Close the rear end of a battery pack with a part that also carries its connections. Heights are from the base plate's top, x from the middle, depth inward from the outer face.

- Cover: inside faces at x ±364.5 and height 231.5. Its M5 screws come in at x -300 to 300 by 100 on top, and at heights 45, 115 and 185 on the sides, 12.5 deep. No hand reaches behind them.
- Base: M5 threads at x ±66, ±178 and ±290, 32 deep.
- Gaskets are squeezed to 2 on every joint.
- Cells' end plates start 51 deep.
- Two keyed sockets of 30 at x ±328.5, height 196; burst valve M50 at 0, 115; breather M12 at 200, 60; cable seal of 28 at -311, 71; fuse, two M5 screws at ±40, 176.
- Pressure inside: 4 kPa before the valve opens.
- 400 a year.

Every edge has to press on a gasket, so the panel is a shallow pan: a flat face with flanges turned inward on all four sides. It is laser cut and folded from 2 mm 5052 aluminium.

The 2 mm gaps make it 725 wide, with its top at 229.5. Top and side flanges are 22 deep and hold 13 clinch nuts for the cover's screws. The foot is 44 deep to reach the base's threads, and still ends 7 short of the end plates.

The flanges stop 4 mm short of each corner. That leaves the bends free, and the gasket fills the notches.

At 4 kPa the face, 227 high between flanges, sees about 0.75 x 0.004 x 227² / 2² = 39 MPa.

The socket holes have a flat below, so a socket can't turn while its nut is tightened. They keep over 18 mm of sheet to the panel's edges.

The model, in FreeCAD:

```python
"""Pack panel."""

import math
import FreeCAD as App
import Part
from FreeCAD import Vector

SIDES = (1, -1)
SKIN, SHEET = 1.5, 2
CELL_H = 204
POST_X = 61.5
POST_H = 3
MODULE_X = (-267, -89, 89, 267)
PACK_FLOOR = 10
PAD_T = 1
BUSBAR_Z = PACK_FLOOR + PAD_T + CELL_H + POST_H
TERMINAL_X = MODULE_X[-1] + POST_X
MONITOR_UP = 95
COVER_HALF = 366
COVER_H = 233
COVER_Y = (58, 1092)
SEAL_GAP = 2
PANEL_HALF, PANEL_TOP, PANEL_LIP, PANEL_FOOT, RIM_SCREW_Y = COVER_HALF - SKIN - SEAL_GAP, COVER_H - SKIN - SEAL_GAP, 22, 44, -12.5
RIM_SCREW_X, RIM_SCREW_Z = range(-300, 301, 100), (45, 115, 185)
PANEL_FEET = [(s * x, COVER_Y[1] - 32) for s in SIDES for x in (66, 178, 290)]
VALVE_UP = 115
VALVE_THREAD = 50
SOCKET_Z, SOCKET_HOLE, SOCKET_FLAT, SIGNAL_XZ, BREATHER_XZ = BUSBAR_Z - 12, 30, 13.5, (MODULE_X[0] - 44, MONITOR_UP - 24), (200, 60)
PACK_FUSE_SCREWS = [(s * 40, BUSBAR_Z - 32) for s in SIDES]
GROMMET_HOLE = 28


def outline(corners):
    """A face through square corners (u, v, radius)."""
    points, ends, edges = [Vector(u, v, 0) for u, v, r in corners], [], []
    for k, p in enumerate(points):
        r = corners[k][2]
        a, b = (points[k - 1] - p).normalize(), (points[(k + 1) % len(points)] - p).normalize()
        ends.append((p + a * r, p + (a + b) * (r - r / math.sqrt(2)), p + b * r) if r else (p, None, p))
    for (start, middle, end), following in zip(ends, ends[1:] + ends[:1]):
        if middle is not None:
            edges.append(Part.Arc(start, middle, end).toShape())
        edges.append(Part.LineSegment(end, following[0]).toShape())
    return Part.Face(Part.Wire(edges))


def folded(line, t):
    """The section of a bent sheet. One face runs through line, the metal lies to its left; the line turns left at each bend, with inside radius t."""
    points = [Vector(u, v, 0) for u, v in line]
    ways = [(b - a).normalize() for a, b in zip(points, points[1:])]
    near, far = [], []
    for k, p in enumerate(points):
        a, b = ways[max(k - 1, 0)], ways[min(k, len(ways) - 1)]
        q = p + Vector(-a.y - b.y, a.x + b.x, 0) * (t / (1 + a.dot(b)))
        radii = (2 * t, t) if 0 < k < len(points) - 1 else (0, 0)
        near.append((p.x, p.y, radii[0]))
        far.append((q.x, q.y, radii[1]))
    return outline(near + far[::-1])


def holes(d, spots, axis, a, b):
    """Cylinders from a to b along an axis; the spots are y, z for X, x, z for Y and x, y for Z."""
    way = {"X": Vector(1, 0, 0), "Y": Vector(0, 1, 0), "Z": Vector(0, 0, 1)}[axis]
    cylinders = []
    for u, v in spots:
        base = {"X": Vector(a, u, v), "Y": Vector(u, a, v), "Z": Vector(u, v, a)}[axis]
        cylinders.append(Part.makeCylinder(d / 2, b - a, base, way))
    return cylinders


def shifted(spots, by):
    return [(u + by[0], v + by[1]) for u, v in spots]


CLINCH = {3: (4.2, 6.3, 1.5), 4: (5.4, 7.9, 2), 5: (6.4, 8.7, 2), 6: (8.7, 11, 4)}  # hole, body, height


def rim_holes(d):
    """Where the cover is screwed to the panel's top and side flanges."""
    top = holes(d, [(x, RIM_SCREW_Y) for x in RIM_SCREW_X], "Z", PANEL_TOP - SHEET, COVER_H)
    sides = holes(d, [(RIM_SCREW_Y, z) for z in RIM_SCREW_Z], "X", -COVER_HALF, COVER_HALF)
    return top + sides


def keyed(d, flat, at):
    """A round hole through the sheet with a flat below."""
    x, z = at
    below = Part.makeBox(d, SHEET, d, Vector(x - d / 2, -SHEET, z - flat - d))
    return holes(d, [at], "Y", -SHEET, 0)[0].cut(below)


w, low, high, bend = PANEL_HALF, SEAL_GAP, PANEL_TOP, 2 * SHEET

# foot, web and top flange: drawn in y, z and extruded along x
section = folded([(-PANEL_FOOT, low), (0, low), (0, high), (-PANEL_LIP, high)], SHEET)
upright = section.extrude(Vector(0, 0, 2 * (w - bend)))
upright.Placement = App.Placement(Vector(bend - w, 0, 0), App.Rotation(Vector(1, 1, 1), 120))

# web and side flanges
section = folded([(w, -PANEL_LIP), (w, 0), (-w, 0), (-w, -PANEL_LIP)], SHEET)
across = section.extrude(Vector(0, 0, high - low - 2 * bend))
across.translate(Vector(0, 0, low + bend))

panel = upright.fuse(across).removeSplitter()

cuts = holes(5.5, shifted(PACK_FUSE_SCREWS, (0, -PACK_FLOOR)), "Y", -SHEET, 0)
cuts += holes(12.3, [BREATHER_XZ], "Y", -SHEET, 0)
cuts += holes(VALVE_THREAD + 0.5, [(0, VALVE_UP)], "Y", -SHEET, 0)
cuts += [keyed(SOCKET_HOLE + 0.3, SOCKET_FLAT + 0.15, (s * TERMINAL_X, SOCKET_Z - PACK_FLOOR)) for s in SIDES]
cuts += holes(GROMMET_HOLE, [SIGNAL_XZ], "Y", -SHEET, 0)
cuts += holes(6.6, shifted(PANEL_FEET, (0, -COVER_Y[1])), "Z", low, low + SHEET)
cuts += rim_holes(CLINCH[5][0])
panel = panel.cut(cuts)

result = panel
Part.show(result)
```
